Give our giant eye its cornea: a clear bulge over a flat iris, standing 35 to 45 mm proud so that it catches the room's light.

Datum is the iris's surface, on which the part is glued. The seat around it is a step of 239 mm. A raised rim goes on afterwards; it covers everything from 226 mm outward, and its underside is 1.6 mm above the datum, so whatever lies beneath must be thinner. Inside 226 mm the view should be clear. The pupil, in the iris's middle, is 110 mm across.

Visitors will touch it and now and then knock it. It is used indoors. We need 1,000 a year, and a faint, regular tool mark is acceptable if it looks like part of the eye.

Clear, thin and shallow: a sheet formed with heat suits this better than a thick moulding. PETG forms easily, stays clear and takes knocks without splintering.

The bulge is a spherical cap with an inner radius of 177 mm and a 1.5 mm wall, 41 mm high over the iris. At 41 mm on a width of 226 mm the draw is shallow, so the sheet thins little.

The sheet runs out into a flat flange, which a router trims to 237 mm. That centres the dome in the 239 mm step with 1 mm to spare all round and gives a flat ring for the glue. The flange is 1.3 mm thick and leaves 0.3 mm under the rim. The cap meets it just inside 226 mm, right at the rim's edge.

The forming tool has a centre insert, whose joint leaves a fine ring inside at 52.5 mm radius. It reads as a line just inside the pupil's edge.

The model, in CadQuery:

```python
"""Dome."""

import math
import cadquery as cq

FACE = 139
IRIS_R = 113
FILM = 0.5
DOME_FLANGE_R, DOME_FLANGE_T, DOME_WALL, DOME_TOP, DOME_SEAM_R = 118.5, 1.3, 1.5, 176.5, 52.5
SEAT = FACE - 4


def dome_form(grow):
    """The dome's inner face, or the face that far outside it, filled down to the iris."""
    base, rise = IRIS_R - DOME_WALL, DOME_TOP - DOME_WALL - SEAT - FILM
    r = (base * base + rise * rise) / (2 * rise)
    profile = (
        cq.Sketch()
        .push([(0, rise - r)])
        .circle(r + grow)
        .reset()
        .push([(DOME_FLANGE_R / 2, rise)])
        .rect(DOME_FLANGE_R, 2 * rise, mode="i")
        .reset()
    )
    if not grow:  # the fine ring that the tool's centre insert leaves
        profile = (
            profile.push([(DOME_SEAM_R, rise - r + math.sqrt(r * r - DOME_SEAM_R ** 2))])
            .polygon([(-0.6, 0), (0.6, -0.4), (0.1, 0.3), (-0.6, 0)])
            .reset()
            .clean()
        )
    return cq.Workplane("XZ").placeSketch(profile).revolve(360, (0, 0, 0), (0, 1, 0))


dome = (
    cq.Workplane("XY")
    .circle(DOME_FLANGE_R)
    .extrude(DOME_FLANGE_T)
    .union(dome_form(DOME_WALL))
    .cut(dome_form(0))
)

result = dome
```
